- Holds three panel meters in front of a window in a generator set's instrument panel.
- The panel is 2 mm steel. Its window is 240 mm wide and 168 mm high, and its middle is the datum.
- Two meters have 72 mm square bezels and 68 mm cut-outs. One has a 96 mm bezel and a 92 mm cut-out. Each is pushed in from the front, and its spring clips catch behind a 2 mm sheet.
- The meters' bodies and wires must pass through the window.
- Room on the panel's face, from the datum: 161 mm to the left, 179 mm to the right, 172 mm up and 137 mm down.
- The meters weigh 640 g together.
- Behind a sealed door, in air at 40 °C and some vibration from the engine.
- We need 200 a year.

This is a flat DC01 blank, laser cut. It is powder coated only after it is welded to the panel, as powder on the land would spoil the weld. It is 2 mm thick because the meters' clips are made to catch behind that.

At 256 x 184 mm it laps the window by 8 mm all round, which is the land for welding it to the panel.

The two small meters stand one above the other, 55 mm left of the middle, and the large one is 55 mm to the right. Their centres are at heights of 42, -46 and 8 mm. That keeps every cut-out inside the window, the lowest edge by 84 - 80.1 = 3.9 mm. The bezels of the small pair are 16 mm apart.

The cut-outs are 68.2 and 92.2 mm. Powder of 0.08 mm on each edge takes back 0.16, so the meters still go in. Each bezel covers its cut-out's edge by 1.9 mm.

The load is small: 0.64 × 9.81 = 6.3 N.

The model, in OpenSCAD:

```openscad
// Meter plate, seen from the front with x to the right and z up.
// The origin is 137 mm left of the window's middle and 158 mm below it.

$fn = 96;

skin = 2;
meter_plate_at = [137, 158];
meter_plate_size = [256, 184];
corner_radius = 4;

// Voltmeter, hour meter, power meter: [x, z, bezel]
meters = [[82, 200, 72], [82, 112, 72], [192, 166, 96]];  // IEC 61554: the cut-out is 4 under the bezel
bezel_margin = 3.8;


module rounded_rectangle(size, radius) {
    offset(r = radius)
        square([size[0] - 2 * radius, size[1] - 2 * radius], center = true);
}


// The plate stands in the XZ plane, from y = 0 to y = skin.
translate([0, skin, 0])
    rotate([90, 0, 0])
        linear_extrude(height = skin)
            difference() {
                translate(meter_plate_at)
                    rounded_rectangle(meter_plate_size, corner_radius);
                for (meter = meters)
                    translate([meter[0], meter[1]])
                        square(meter[2] - bezel_margin, center = true);
            }
```
